A heavy welding lead climbs the outside of a robot's lower arm and is held there by two cable saddles. Each saddle needs an adapter between itself and the arm.

Datum: midway between the two M6 threads in the arm's pad; x runs through both threads.

- Arm: threads at x ±33 mm, tapped through the wall into the hollow arm, with about 10 mm of full thread, in a milled pad that reaches 42 mm along x and 14 mm across it, either way.
- Saddle: foot 48 × 18 mm and 4.5 mm thick, centred 15 mm to one side of the datum. It is held by two M5 × 10 screws at x ±18 mm.
- The lead weighs about 1 kg per metre and whips as the arm moves; allow 50 N in any direction.
- Spatter and dust.
- 4,000 a year, two per robot.

The saddle's screws stand 15 mm off the datum, just beyond the pad's edge, so they have to find their threads in the adapter itself. A flat plate of S235, laser-cut, tapped and zinc-plated, does that without a bend.

Its thickness is 6 mm. An M5 × 10 screw passes 4.5 mm of saddle foot and leaves 5.5 mm in the plate, nearly seven turns, and its tip does not come out at the back.

The plate measures 82 × 40 mm. It reaches 11 mm to one side of the arm's screws and 29 mm to the other, so the whole saddle foot rests on it. Two 6.6 mm holes take the M6 screws, whose heads stay clear of the saddle's foot. Corners are rounded to 3 mm. The plate has no hand: turned half round, it puts the saddle on the other side.

The part in OpenSCAD (millimetres):

```openscad
// Saddle plate.

$fn = 96;

CLEAR_6 = 6.6;
eps = 0.01;

PAD_SCREWS = [-33, 33];
SADDLE_SCREWS = [-18, 18];
BRACKET_THICK = 6;
SADDLE_AT = 15;
SADDLE_SCREW_D = 5;

module oblong(u0, u1, v0, v1, radius) {
    translate([u0, v0])
        offset(r = radius)
            offset(delta = -radius)
                square([u1 - u0, v1 - v0]);
}

module saddle_plate_blank() {
    difference() {
        oblong(-41, 41, -11, 29, 3);
        for (x = PAD_SCREWS)
            translate([x, 0])
                circle(d = CLEAR_6);
    }
}

difference() {
    linear_extrude(BRACKET_THICK)
        saddle_plate_blank();
    for (x = SADDLE_SCREWS)
        translate([x, SADDLE_AT, -eps])
            cylinder(d = SADDLE_SCREW_D, h = BRACKET_THICK + 2 * eps);
}
```
